This is the moving wall of a small air pump, which must displace at least 0.13 mL a turn. Its edge is clamped in a recess 17.7 mm across and 0.75 mm deep, round an opening of 14.4 mm, under a flat plate with the same opening. Its middle is held between two discs 7 mm across, which close to 0.75 mm on a 3.6 mm spigot. The discs move 0.8 mm up and down from level with the edge, about 3050 times a minute, and rock by up to 3° each way. The air on one side reaches 50 kPa above or 30 kPa below the other. The pump runs over two hours a day. 10,000 are wanted yearly.

Clamping and flexing ask for different thicknesses. The hub and the rim are 1 mm thick, so the 0.75 mm gaps squeeze them by 25%. Between them a ring only 0.5 mm thick does the bending.

That ring is moulded as a shallow roll with 0.5 mm of sag. Along its curve it measures 3.6 mm, while the straight distance from hub to rim at either end of the stroke is 3.5 mm. It can therefore unroll instead of stretching. Small radii of 0.12 mm ease it into the thick parts.

The roll runs from the 7 mm hub to a 13.8 mm rim, an effective area of 88 mm², so a stroke of 1.6 mm moves 0.14 mL. Moulding it at mid-stroke shares the bending equally up and down. Silicone stays flexible and moulds well this thin. At about 100 million strokes in a working year, its life has to be tested.

The model, in CadQuery:

```python
"""Diaphragm. Moulded at mid-stroke. Only the thin roll between hub and rim flexes."""

import cadquery as cq

GASKET_T = 1
GASKET_GAP = 0.75
CHAMBER_D = 14.4
DIAPHRAGM_D = 17.2
PISTON_D = 7
SPIGOT_D = 3.6
ROLL_T = 0.5
ROLL_SAG = 0.5

rim, hub, low = CHAMBER_D / 2 - 0.3, PISTON_D / 2, -(GASKET_GAP + GASKET_T) / 2
under, over = (GASKET_T - ROLL_T) / 2, (GASKET_T + ROLL_T) / 2

outline = (
    cq.Workplane("XY")
    .moveTo(SPIGOT_D / 2, low)
    .lineTo(hub, low)
    .lineTo(hub, low + under)
    .sagittaArc((rim, under - GASKET_GAP), -ROLL_SAG)
    .lineTo(rim, -GASKET_GAP)
    .lineTo(DIAPHRAGM_D / 2, -GASKET_GAP)
    .lineTo(DIAPHRAGM_D / 2, GASKET_T - GASKET_GAP)
    .lineTo(rim, GASKET_T - GASKET_GAP)
    .lineTo(rim, over - GASKET_GAP)
    .sagittaArc((hub, low + over), ROLL_SAG)
    .lineTo(hub, low + GASKET_T)
    .lineTo(SPIGOT_D / 2, low + GASKET_T)
    .close()
)

# the four corners where the roll meets the hub and the rim
roll_ends = cq.selectors.BoxSelector(
    (hub - 0.1, -GASKET_GAP + 0.1, -1), (rim + 0.1, low + GASKET_T - 0.1, 1)
)
section = cq.Sketch().face(outline.val()).vertices(roll_ends).fillet(0.12).reset()

diaphragm = cq.Workplane("XZ").placeSketch(section).revolve(360, (0, 0, 0), (0, 1, 0))

result = diaphragm
```
